The base fixes a swivelling bench vise to the bench and lets it turn through a full circle. Three M10 bolts hold it, on a 190 mm circle, spaced 90, 90 and 180 degrees; their heads with washers stand 8.4 mm high. The vise's flat foot, 142 mm in diameter, turns on the base 19 mm above the bench, and a shelf on the foot sweeps over the bolts at that height. From below, a clamp ring pulls up against the base with about 5.7 kN: it is 140 mm in diameter between 6 and 12 mm above the bench, with a 127.7 mm step above that which must centre the vise. Filings and damp are normal, and 5,000 are needed a year.

The foot and the ring have to pinch something between them, so the base is a ring with an inner lip. The lip fills the 7 mm between their faces, from 12 to 19 mm above the bench. Its 128 mm bore leaves 0.3 mm of play on the ring's step, and the 142 mm recess below clears the ring.

The lugs are 9 mm high. With 8.4 mm of bolt head and washer the stack reaches 17.4 mm, so the shelf passes 1.6 mm above. Holes of 11 mm suit M10 bolts.

The shape, with three lugs and a round body, suits sand casting, and ductile iron tolerates knocks at the lugs. The outside has 5 degrees of draft and rounded corners. The sole, seat and bore carry 2.5 mm of stock and are turned, so that both clamping faces run true; the recess is bored from solid. The lugs are drilled in a jig.

CAD program (FreeCAD, mm):

```python
"""Base."""

import FreeCAD as App
import Part
from FreeCAD import Vector
from math import acos, cos, pi, radians, sin, tan

DRAFT = 5
CAST_STOCK = 2.5
EDGE_R = 3
BASE_D, BASE_H, SKIRT_H = 162, 19, 11  # the shelf swings clear over the heads of the bench bolts
LIP_D, LIP_Z, RECESS_D = 128, 12, 142  # inner lip
LUG_H = 9
LUG_R = 15
LUG_FLARE = 14
LUG_BLEND = 6
LUG_ANGLES = (-90, 0, 90)
BOLT_CIRCLE, BOLT_HOLE = 190, 11  # M10 bench bolts, ISO 273 medium
FOOT_D = 142


def slope(degrees):
    return tan(radians(degrees))


def polar(centre, radius, angle):
    return centre + Vector(radius * cos(angle), radius * sin(angle), 0)


def lug_plan(z):
    """The outline of the lugs, and of the disc that joins them, at height z."""
    lean, flare = slope(DRAFT), radians(LUG_FLARE)
    inset = (z + CAST_STOCK) * lean
    radius, rim, blend = LUG_R - z * lean, BASE_D / 2 - inset, LUG_BLEND + inset
    axis, bolt = Vector(0, 0, z), Vector(BOLT_CIRCLE / 2, 0, z)
    square = pi / 2 - flare  # direction square to the flared side

    # the corners between the lugs and the ring
    reach = BASE_D / 2 + LUG_BLEND
    corner = square - acos((BOLT_CIRCLE / 2 * sin(flare) + radius + blend) / reach)
    centre = polar(axis, reach, corner)

    side = [
        polar(axis, rim, corner),
        polar(centre, -blend, (corner + square) / 2),
        polar(centre, -blend, square),
        polar(bolt, radius, square),
    ]
    outline = [Vector(p.x, -p.y, p.z) for p in side] + [polar(bolt, radius, 0)] + side[::-1]

    curves = []
    for angle, following in zip(LUG_ANGLES, LUG_ANGLES[1:] + (LUG_ANGLES[0] + 360,)):
        turn = App.Rotation(Vector(0, 0, 1), angle)
        p = [turn.multVec(point) for point in outline]
        next_lug = App.Rotation(Vector(0, 0, 1), following).multVec(outline[0])
        curves += [
            Part.Arc(p[0], p[1], p[2]),
            Part.LineSegment(p[2], p[3]),
            Part.Arc(p[3], p[4], p[5]),
            Part.LineSegment(p[5], p[6]),
            Part.Arc(p[6], p[7], p[8]),
            Part.Arc(p[8], polar(axis, rim, radians((angle + following) / 2)), next_lug),
        ]
    return Part.Wire([curve.toShape() for curve in curves])


def base_casting():
    """Ring and lugs, with stock on the sole, the seat and the bore. The disc that fills the bore up to the lugs' top is not cast; the recess cuts it away."""
    lean, top, bore = slope(DRAFT), BASE_H + CAST_STOCK, LIP_D / 2 - CAST_STOCK

    lugs = Part.makeLoft([lug_plan(-CAST_STOCK), lug_plan(LUG_H)], True, True)
    lugs = lugs.makeFillet(1.5, [e for e in lugs.Edges if e.CenterOfMass.z > LUG_H - 0.01])

    points = [(bore - 1, -CAST_STOCK), (BASE_D / 2 + CAST_STOCK * lean, -CAST_STOCK), (BASE_D / 2 - SKIRT_H * lean, SKIRT_H),
              (FOOT_D / 2 - CAST_STOCK, top), (bore, top)]
    profile = Part.makePolygon([Vector(x, 0, z) for x, z in points + points[:1]])
    ring = Part.Face(profile).revolve(Vector(0, 0, 0), Vector(0, 0, 1), 360)
    ring = ring.makeFillet(EDGE_R, [e for e in ring.Edges if e.isClosed() and e.CenterOfMass.z > 0])
    return ring.fuse(lugs)


# sole and seat are faced to height
faced = Part.makeBox(2 * BOLT_CIRCLE, 2 * BOLT_CIRCLE, BASE_H, Vector(-BOLT_CIRCLE, -BOLT_CIRCLE, 0))
recess = Part.makeCylinder(RECESS_D / 2, LIP_Z)
lip_bore = Part.makeCylinder(LIP_D / 2, BASE_H)
bolt_holes = [
    Part.makeCylinder(BOLT_HOLE / 2, BASE_H, polar(Vector(0, 0, 0), BOLT_CIRCLE / 2, radians(angle)))
    for angle in LUG_ANGLES
]

result = base_casting().common(faced).cut(recess).cut(lip_bore)
for bolt_hole in bolt_holes:
    result = result.cut(bolt_hole)
result = result.removeSplitter()
Part.show(result)
```
